- Carries a robot joint's brake, rear shaft bearing, encoder and rear cover; its Ø52 outside is part of the joint's bare case.
- Datum: front face z = 0, rear positive; angles from +x.
- Motor housing: spigot Ø48.99 to z = 1.5; three M2 on Ø43 at 52°, 172°, 292°; Ø2.5 dowel at 184°.
- Bearing 17 × 23 × 4 from z = 1.5; its outer ring must slide under a Ø22.8 wave washer, 1 mm high.
- Brake Ø38 × 10.5 on z = 5.5, fitted from the rear; three M2 on Ø33.6 at 0°, 120°, 240°; 0.15 N m.
- Encoder disc Ø39.16 entering to z = 21.5, ears on z = 22.3; four M1.6 on Ø44 at 93°, 158°, 202°, 323°.
- Cover: rim z = 20, bore Ø49; M2 at radius 22.5 (77°, 307°) and 22 (150°, 210°).
- Five motor leads pass at +x, radius 21.3.
- 1,500 a year.

Screws at the rear need thick metal, while the brake below needs room and the leads need a way past. I turn the part from 6061 bar and hollow it to Ø48.8 behind a 5.5 mm thick top flange, which leaves a 1.6 mm wall. The flange is then milled out to Ø47 except for four lobes, each with one cover screw and one of the standoffs that hold the encoder. The lobes end at Ø39.2, so the Ø38 brake passes between them and the encoder disc centres there.

The floor is 4 mm thick, the width of the bearing. Its seat is 23.01 mm, so that the ring can slide. A collar carries the seat on by 0.8 mm and centres the wave washer. The brake sits round that collar in a 1.3 mm recess and screws into the floor.

Curved slots through the floor pass the leads and save weight. Milling is done from both ends, then the part is anodised, with the seats masked.

CAD program (CadQuery, mm):

```python
"""Brake housing."""

import math
import cadquery as cq

BODY_D = 52
BRAKE_L = 20
EDGE = 0.2  # broken edges and seams
LEAD_IN = 0.3  # chamfer at every seat and spigot
SLIP = 0.04  # goes on the brake's diameter for its recess
FLOAT = 0.01  # lets the rear bearing slide in its seat (H6)
CLEAR = {1.6: 1.8, 2: 2.2, 2.5: 2.7}  # ISO 273 clearance holes, medium for M1.6 and fine for the others
DOWEL_D = 2.5
DOWEL_SLIP = 0.1
SPIGOT_D = 49  # joins motor housing, brake housing and cover
REAR_BEARING = (17, 23, 4)  # 6703
REAR_SPIGOT_L = 1.5
JOIN_PCD = 43
JOIN_DOWEL_ANGLE = 184
JOIN_ANGLES = [52 + 120 * k for k in range(3)]
SLOT_PCD = 43.4
SLOT_W = 3.2
SLOT_ARCS = [(-54, 34), (66, 154), (198, 274)]
FLOOR_T, BRAKE_RECESS = 4, 1.3
WALL_BORE_D, LOBE_BORE_D, LOBE_WINDOW_D = 48.8, 39.2, 47
COVER_SPIGOT_L, COVER_SLIP, LOBE_T = 2.3, 0.1, 5.5
WASHER_COLLAR_D, WASHER_COLLAR_L = 24.8, 0.8  # carries the bearing's seat on, round the wave washer
LOBE_MARGIN, MILL_R = 2.8, 2.2  # from a tapped hole's centre to the side of its lobe; radius of milled inside corners
BRAKE_D = 38
BRAKE_PCD = 33.6
BRAKE_ANGLES = [120 * k for k in range(3)]
COVER_SCREWS = [(22.5, 77), (22, 150), (22, 210), (22.5, 307)]  # radius and angle
STANDOFF_PCD = 44
STANDOFF_LEADS = [16, 8, -8, 16]  # degrees from the cover screw that shares its lobe
STANDOFF_ANGLES = [a + lead for (r, a), lead in zip(COVER_SCREWS, STANDOFF_LEADS)]


def polar(radius, angle):
    return (radius * math.cos(math.radians(angle)), radius * math.sin(math.radians(angle)))


def circle_of(pcd, angles):
    return [polar(pcd / 2, a) for a in angles]


def chamfered(outline):
    """The points (diameter, height) of a turned outline, with its chamfers cut."""
    points = []
    for k, (d, z, *size) in enumerate(outline):
        if not size:
            points.append((d, z))
            continue
        for next_d, next_z, *_ in (outline[k - 1], outline[(k + 1) % len(outline)]):
            share = size[0] / math.hypot((next_d - d) / 2, next_z - z)
            points.append((d + share * (next_d - d), z + share * (next_z - z)))
    return points


def turned(outside, inside):
    """A turned piece between its outer and inner outline."""
    points = [(d / 2, z) for d, z in chamfered(outside + inside[::-1])]
    return cq.Workplane("XZ").polyline(points).close().revolve(360, (0, 0), (0, 1))


def plain(d, low, high, edge=0):
    """A straight outline, with both ends chamfered if an edge is given."""
    return [(d, z, edge) if edge else (d, z) for z in (low, high)]


def pins(points, d, low, high):
    """Upright cylinders, to cut holes with."""
    return cq.Workplane("XY", origin=(0, 0, low)).pushPoints(points).circle(d / 2).extrude(high - low)


def arc_slots(height):
    radius = SLOT_PCD / 2
    inner, outer = radius - SLOT_W / 2, radius + SLOT_W / 2
    # the tip of each round end
    tip_radius = math.hypot(radius, SLOT_W / 2)
    tip_angle = math.degrees(math.atan2(SLOT_W / 2, radius))
    slots = cq.Workplane("XY")
    for start, end in SLOT_ARCS:
        middle = (start + end) / 2
        slots = (
            slots.moveTo(*polar(outer, start))
            .threePointArc(polar(outer, middle), polar(outer, end))
            .threePointArc(polar(tip_radius, end + tip_angle), polar(inner, end))
            .threePointArc(polar(inner, middle), polar(inner, start))
            .threePointArc(polar(tip_radius, start - tip_angle), polar(outer, start))
            .close()
        )
    return slots.extrude(height)


LOBE_TOP = BRAKE_L + COVER_SPIGOT_L
REAR_SEAT_D = REAR_BEARING[1] + FLOAT
BRAKE_SEAT = REAR_SPIGOT_L + FLOOR_T
COLLAR_TOP, FLOOR_TOP = BRAKE_SEAT + WASHER_COLLAR_L, BRAKE_SEAT + BRAKE_RECESS
BRAKE_HOUSING_OUTSIDE = [*plain(BODY_D, 0, BRAKE_L, EDGE), (SPIGOT_D - COVER_SLIP, BRAKE_L), (SPIGOT_D - COVER_SLIP, LOBE_TOP, LEAD_IN)]
BRAKE_HOUSING_INSIDE = [(SPIGOT_D, 0, LEAD_IN), (SPIGOT_D, REAR_SPIGOT_L), *plain(REAR_SEAT_D, REAR_SPIGOT_L, COLLAR_TOP, LEAD_IN),
                        (BRAKE_D + SLIP, COLLAR_TOP), (BRAKE_D + SLIP, FLOOR_TOP, LEAD_IN), (LOBE_BORE_D, FLOOR_TOP),
                        (LOBE_BORE_D, LOBE_TOP)]


def lobe_windows():
    """What is milled from the top flange; four lobes stay for the cover's screws and the standoffs."""
    low = LOBE_TOP - LOBE_T - 1
    windows = pins([(0, 0)], LOBE_WINDOW_D, low, LOBE_TOP)
    for (radius, angle), lead in zip(COVER_SCREWS, STANDOFF_LEADS):
        width = 2 * (polar(radius, abs(lead) / 2)[1] + LOBE_MARGIN)
        lobe = (
            cq.Workplane("XY")
            .box(BODY_D, width, LOBE_T + 1, centered=(False, True, False))
            .translate((LOBE_BORE_D / 2 - 2 * MILL_R, 0, low))
            .rotate((0, 0, 0), (0, 0, 1), angle + lead / 2)
        )
        windows = windows.cut(lobe)
    # the outer corners; the cylinder's seam, at y = 0, is not one
    windows = (
        windows.edges("|Z")
        .filter(lambda e: math.hypot(e.Center().x, e.Center().y) > LOBE_BORE_D / 2 and abs(e.Center().y) > 1)
        .fillet(MILL_R)
    )
    return windows.cut(pins([(0, 0)], LOBE_BORE_D - 2 * EDGE, low, LOBE_TOP))


brake_recess = (
    cq.Workplane("XY", origin=(0, 0, BRAKE_SEAT))
    .circle((BRAKE_D + SLIP) / 2)
    .circle(WASHER_COLLAR_D / 2)
    .extrude(WASHER_COLLAR_L)
)

result = (
    turned(BRAKE_HOUSING_OUTSIDE, BRAKE_HOUSING_INSIDE)
    .cut(brake_recess)
    .cut(lobe_windows())
    .cut(pins([(0, 0)], WALL_BORE_D, FLOOR_TOP, LOBE_TOP - LOBE_T))
    .cut(arc_slots(FLOOR_TOP + 1))
    .cut(pins([polar(r, a) for r, a in COVER_SCREWS], 2, LOBE_TOP - LOBE_T, LOBE_TOP))
    .cut(pins(circle_of(STANDOFF_PCD, STANDOFF_ANGLES), 1.6, LOBE_TOP - LOBE_T, LOBE_TOP))
    .cut(pins(circle_of(BRAKE_PCD, BRAKE_ANGLES), 2, 0, LOBE_TOP))
    .cut(pins(circle_of(JOIN_PCD, JOIN_ANGLES), CLEAR[2], 0, FLOOR_TOP))
    .cut(pins([polar(JOIN_PCD / 2, JOIN_DOWEL_ANGLE)], DOWEL_D + DOWEL_SLIP, 0, FLOOR_TOP))
)
```
